- When a drone's arms are folded for transport, this part holds the neighbouring arm's tube. It must let go by hand.
- Datum: midway between two M4 threads, 32 mm apart vertically, on an upright mounting face.
- The tube is 45 mm across, anodised and horizontal. Its axis passes 78.5 mm outboard of the datum and 7 mm in front of the face, at 55 degrees to the face; toward the outboard end it runs back past the face. It arrives from the outboard end.
- Behind the face, a 63 mm locking collar turns with its surface 8.5 mm back; it has swung away with its own arm before the tube arrives. Nothing may reach behind the face.
- Load: a motor pod with its propeller, 2.3 kg in all, 543 mm from the folded arm's hinge, with the clip 405 mm from it. That is 30 N here for each g of sideways shake.
- Outdoors, hot and cold, folded daily.
- 3,000 a year.

The grip has to spring open thousands of times without marking the tube, so I mould it in TPU, 55 Shore D, in one piece with its mount.

The seat is a 45 mm bore cut at the tube's own slant, so the jaws lie along the tube and don't bite with an edge. At mid-thickness the mouth is about 39 mm wide. Each jaw, about 6 mm thick at its thinnest, therefore springs some 3 mm as the tube snaps in. I expect about 45 N of hold, 1.5 g of shake, and still within a hand's pull; samples must confirm it.

The body is a flat 14 mm slab, so nothing reaches back toward the collar. Pockets from the front leave a 5 mm web and ribs, which keeps the mount from sinking. The jaws' roots stay about 10 mm thick and can still sink, so the gate belongs beside them, with a long holding pressure, and the first samples must show a sound seat. The screws clamp on that web. The soft jaws strip out of the mould, so the undercut needs no slide.

The part in CadQuery (millimetres):

```python
"""Arm clip. The brief's datum is at (-29.5, 0, 0); x runs outboard, y up and z forward from the mounting face."""

import math
import cadquery as cq

TUBE_D = 45
DRAFT = 1.5
CLEAR = {3: 3.4, 4: 4.5, 5: 5.5}
FOLD = 115
PAD_X = (-41, -18)
PAD_Z = 26
CLIP_SCREW_Z = 16
CLIP_X, CLIP_T, CLIP_WEB, CLIP_MOUTH, CLIP_JAW = 49, 14, 5, 38, 7  # in 55 Shore D its jaws hold the folded tube with about 45 N


def sin(angle):
    return math.sin(math.radians(angle))


def cos(angle):
    return math.cos(math.radians(angle))


def tan(angle):
    return math.tan(math.radians(angle))


def pad(x0, x1, y0, y1, z0, z1, r=1.5, draft=DRAFT):
    """A drafted block with round corners, at its full size on z0."""
    w, h, shrink = x1 - x0, y1 - y0, 2 * abs(z1 - z0) * tan(draft)
    full = cq.Sketch().rect(w, h).vertices().fillet(r)
    small = cq.Sketch().rect(w - shrink, h - shrink).vertices().fillet(r)
    return (
        cq.Workplane("XY")
        .placeSketch(full, small.moved(cq.Location(cq.Vector(0, 0, z1 - z0))))
        .loft(ruled=True)
        .translate(((x0 + x1) / 2, (y0 + y1) / 2, z0))
    )


def boss(x, y, z0, z1, d, draft=DRAFT):
    """A drafted round boss or core pin that is d across at its free end, z1."""
    return (
        cq.Workplane("XY", origin=(x, y, z0))
        .circle(d / 2 + abs(z1 - z0) * tan(draft))
        .extrude(z1 - z0, taper=draft)
    )


CLIP_SLANT = (cos(FOLD - 60), 0, -sin(FOLD - 60))  # the neighbouring arm lies this way when folded

back = TUBE_D / 2 + CLIP_JAW
half = [
    (PAD_X[0], PAD_Z, 2),
    (PAD_X[1], PAD_Z, 3),
    (-8, 16, 8),
    (12, 15, 10),
    (30, back + 1, 26),
    (60, back - 1.5, 12),
    (73, back + 1.5, 1.5),
    (74, 27, 1.5),
    (62, CLIP_MOUTH / 2, 5),
    (44, CLIP_MOUTH / 2, 0),
]
corners = [(x, -y, r) for x, y, r in half] + half[::-1]
outline = cq.Sketch().polygon([(x, y) for x, y, r in corners + corners[:1]])
for x, y, r in corners:
    if r:
        outline = outline.reset().vertices(cq.selectors.NearestToPointSelector((x, y, 0))).fillet(r)
outline.reset()

clip = cq.Workplane("XY").placeSketch(outline).extrude(CLIP_T, taper=1)

tube = (
    cq.Workplane(cq.Plane(origin=(CLIP_X, 0, CLIP_T / 2), xDir=(0, 1, 0), normal=CLIP_SLANT))
    .circle(TUBE_D / 2)
    .extrude(40, both=True)
)
clip = clip.cut(tube)

clip = clip.cut(pad(PAD_X[0] + 4, PAD_X[1] - 2, 3.5 - PAD_Z, PAD_Z - 3.5, CLIP_T + 1, CLIP_WEB))
for x in (-13, -4.5, 4, 12):
    for y in (-8.5, 0, 8.5):
        clip = clip.cut(pad(x - 3, x + 3, y - 3, y + 3, CLIP_T + 1, CLIP_WEB, 1))

for way in (-1, 1):
    clip = clip.cut(boss(21, way * 14, 0, CLIP_T / 2 + 1, 4.5, 1))

screws = (
    cq.Workplane("XY")
    .pushPoints([(sum(PAD_X) / 2, way * CLIP_SCREW_Z) for way in (-1, 1)])
    .circle(CLEAR[4] / 2)
    .extrude(CLIP_T)
)
clip = clip.cut(screws)

result = clip
```
